- Rides on a suction tube that slides 50 mm in a sleeve. It ends the outward stroke, stops the tube from turning, and carries the magnet that tells a sensor when the tube is fully out.
- Datum: the upper end of a plunger fixed on the tube; 36 mm outside, with a slot right across it, 8.3 mm wide and 3.5 mm deep.
- Tube: 29.94 mm. A snap ring on it, 33.6 mm outside, has its underside 6 mm above the datum.
- Sleeve: 40 mm bore, with a keyway 8.4 mm wide that reaches 23.5 mm from the axis.
- A 35 mm spring stands round the tube above.
- A rubber sleeve, 38.5 mm outside, lies under the ring and lands with about 250 N.
- The sensor looks inward 14 mm above the datum, its face 26 mm from the axis. The magnet is 5 x 3 mm.
- Turning moment: 0.5 N m. 300 a year.

Three jobs share one sintered PA12 part, which needs neither a pin nor a hole in the air-tight tube.

The ring is 39.2 mm outside and 5.7 mm high, which gives it 0.3 mm of play in the 6 mm between plunger and snap ring. A ring of the full 6 mm would have none, and sintering can add up to 0.3 mm: over a ring that came out high, the snap ring wouldn't enter its groove. The landing load reaches the snap ring over 168 mm²: 250 / 168 = 1.5 MPa.

Two dogs under it, 8 mm wide and 3 mm high, drop into the plunger's slot. A key of the same width runs in the sleeve's keyway with 0.2 mm a side. It takes 0.5 N m / 21.5 mm = 23 N.

The key continues upward beside the spring, to 18 mm above the datum, and keeps 0.8 mm from the coils. Its outer face has a 5.3 mm pocket, 3 mm deep, for the magnet, at the sensor's height. That face lies 23 mm from the axis, so the magnet passes 3 mm from the sensor.

The part in CadQuery (millimetres):

```python
"""Stop ring. Its key rises beside the spring, and holds a magnet before the sensor while the tube is fully out.

z runs up the tube's axis, with the datum, the plunger's upper end, at z = -60; the sensor stands toward -x.
"""

import cadquery as cq

BRACKET = dict(sensor_z=-46)
SLEEVE = dict(bore=40, stop=-60, key=8)
TUBE = dict(shroud=36, ground=29.94)
STOP_RING = dict(high=6, dog=3)
PRINTED_PLAY = 0.3  # across, wherever a printed face takes another piece
SPRING = dict(d=35)
COUPLER = dict(magnet=(5, 3))

STOP_TOP = SLEEVE["stop"] + STOP_RING["high"]  # the snap ring's underside; the printed ring ends short of it by its play

s, low, tip = SLEEVE, SLEEVE["stop"] - STOP_RING["dog"], -SLEEVE["bore"] / 2 - 3

key = (
    cq.Workplane("XY", origin=(tip, 0, s["stop"]))
    .box(-SPRING["d"] / 2 - 0.8 - tip, s["key"], BRACKET["sensor_z"] + 4 - s["stop"], centered=(False, True, False))
)
dogs = (
    cq.Workplane("XY", origin=(0, 0, low))
    .circle((TUBE["shroud"] - 1) / 2)
    .extrude(STOP_RING["dog"])
    .intersect(
        cq.Workplane("XY", origin=(0, 0, low))
        .box(-2 * tip, s["key"], STOP_RING["dog"], centered=(True, True, False))
    )
)
bore = (
    cq.Workplane("XY", origin=(0, 0, low))
    .circle((TUBE["ground"] + PRINTED_PLAY) / 2)
    .extrude(STOP_TOP - low)
)
magnet = (
    cq.Workplane("YZ", origin=(tip, 0, BRACKET["sensor_z"]))
    .circle((COUPLER["magnet"][0] + PRINTED_PLAY) / 2)
    .extrude(COUPLER["magnet"][1])
)

stop = (
    cq.Workplane("XY", origin=(0, 0, s["stop"]))
    .circle((s["bore"] - 0.8) / 2)
    .extrude(STOP_TOP - PRINTED_PLAY - s["stop"])
    .union(key)
    .union(dogs)
    .cut(bore)
    .cut(magnet)
)

result = stop
```
